- Passes a small motor's torque to the first wheel of a gear train.
- Motor shaft: plain steel, 1.5 mm, ending 4.4 mm above the motor's mounting face (datum).
- The motor's front boss rises to 1.2 mm.
- Wheel: brass, 50 teeth, module 0.3, 20° pressure angle, shifted in by 0.45 module. Its axis is 9.0 mm away and its teeth lie from 2.65 to 3.65 mm.
- Ratio: 5 to 1, with 0.08 mm of backlash, a quarter of it cut on this part.
- A hood surrounds it: 4.9 mm across at its narrowest, 5.0 mm high. The motor goes in with this part already on its shaft.
- 7.6 mN m at stall, 17,000 rpm running free, greased.
- 100,000 a year.

Five to one against 50 teeth means ten teeth, few enough for a hob to undercut them. I shift the profile out by 0.45 module, less the infeed for backlash, which avoids nearly all of that. The tips are shortened by 0.15 module and come to 3.78 mm, so the pinion passes through the 4.9 mm hood.

The load is light: 7.6 mN m at 1.5 mm radius is 5 N. Brass carries it and cuts cleanly from bar, so the part is turned, reamed and hobbed, with no hardening.

The shaft is plain, so grip must come from the fit. The bore is 1.485 mm on a 1.5 mm shaft, with about 0.5 mm of brass left under the tooth gaps. Only 1 mm of length meshes, but the pinion is 2.4 mm long to give the press fit more to hold. Both ends of the teeth are chamfered 0.15 mm.

CAD program (FreeCAD, mm):

```python
"""Motor pinion. Its lower end lies on z = 0, which is 2.0 mm above the motor's mounting face."""

import math
import FreeCAD as App
import Part
from FreeCAD import Vector

MESH_1 = (0.3, 10, 50, 0.45, 0.08)
PRESSURE_ANGLE, PINION_SHARE = 20, 0.25  # the pinion's share of the backlash
TOPPING, ROOT_ROUND = 0.15, 0.3  # in modules: what a pinion's tips are shortened by, and the height of the round in a gap


def infeed(module, thinning):
    """In modules: how much deeper the gaps are cut to thin the teeth, which gives the mate's tips more room too."""
    return thinning / (2 * module * math.tan(math.radians(PRESSURE_ANGLE)))


def pinion_of(mesh):
    """Module, teeth, shift as cut, and tip diameter."""
    module, teeth, _, shift, backlash = mesh
    return module, teeth, round(shift - infeed(module, PINION_SHARE * backlash), 3), round(module * (teeth + 2 + 2 * shift - 2 * TOPPING), 2)


MOTOR_PINION = pinion_of(MESH_1)
PRESS_BORE = 1.485
BREAK, TOOTH_CHAMFER = 0.1, 0.15
MOTOR_PINION_L = 2.4


def flank(gear, tip=None):
    """Radius and half angle of a tooth's involute flank, from its foot to the tip diameter."""
    module, teeth, shift, tip_d = gear
    angle, pitch = math.radians(PRESSURE_ANGLE), module * teeth / 2
    base, top = pitch * math.cos(angle), (tip or tip_d) / 2
    foot = max(base, pitch - module * (1.25 - ROOT_ROUND - shift))
    at_base = (math.pi / 2 + 2 * shift * math.tan(angle)) / teeth + math.tan(angle) - angle
    points = []
    for share in (0, 0.2, 0.5, 1):
        radius = foot + (top - foot) * share
        roll = math.acos(base / radius)
        points.append((radius, math.degrees(at_base - math.tan(roll) + roll)))
    return points


def polar(radius, angle):
    return Vector(radius * math.cos(math.radians(angle)), radius * math.sin(math.radians(angle)), 0)


def toothed(gear, tip=None):
    """The outline of a spur gear with a tooth on +x."""
    module, teeth, shift, _ = gear
    root, side, step = module * (teeth / 2 - 1.25 + shift), flank(gear, tip), 360 / teeth
    (foot, wide), (top, narrow), heel = side[0], side[-1], root + ROOT_ROUND * module
    tooth = []
    for way in (-1, 1):
        curve = Part.BSplineCurve()
        curve.interpolate([polar(radius, way * half) for radius, half in side])
        tooth.append(curve.toShape())
        if foot > heel + 0.001:
            tooth.append(Part.LineSegment(polar(heel, way * wide), polar(foot, way * wide)).toShape())
    tooth.append(Part.Arc(polar(top, -narrow), polar(top, 0), polar(top, narrow)).toShape())
    tooth.append(Part.Arc(polar(heel, wide), polar(root, step / 2), polar(heel, step - wide)).toShape())
    edges = [edge.rotated(Vector(0, 0, 0), Vector(0, 0, 1), k * step) for k in range(teeth) for edge in tooth]
    return Part.Face(Part.Wire(Part.sortEdges(edges)[0]))


def pinion_profile(gear, length, stub_d=None, stub_l=0.0):
    """Diameter and height along a pinion's turned blank, from its lower end. This pinion has no stub."""
    tip, first = gear[3], stub_d or gear[3]
    stub = [(stub_d, stub_l), (tip, stub_l)] if stub_d else []
    return [(first - 2 * TOOTH_CHAMFER, 0), (first, TOOTH_CHAMFER), *stub, (tip, length - TOOTH_CHAMFER), (tip - 2 * TOOTH_CHAMFER, length)]


MOTOR_PINION_PROFILE = pinion_profile(MOTOR_PINION, MOTOR_PINION_L)
gear = MOTOR_PINION
profile = MOTOR_PINION_PROFILE
bore = PRESS_BORE

length = profile[-1][1]
mouth = bore / 2 + BREAK
outline = [(d / 2, z) for d, z in profile] + [(mouth, length), (bore / 2, length - BREAK), (bore / 2, BREAK), (mouth, 0)]
points = [Vector(x, 0, z) for x, z in outline]
blank = Part.Face(Part.makePolygon(points + points[:1])).revolve(Vector(0, 0, 0), Vector(0, 0, 1), 360)
blank = blank.rotated(Vector(0, 0, 0), Vector(0, 0, 1), 180 / gear[1])  # the seam lies in a gap, not on a tooth

result = blank.common(toothed(gear, gear[3] + 0.04).extrude(Vector(0, 0, length)))
Part.show(result)
```
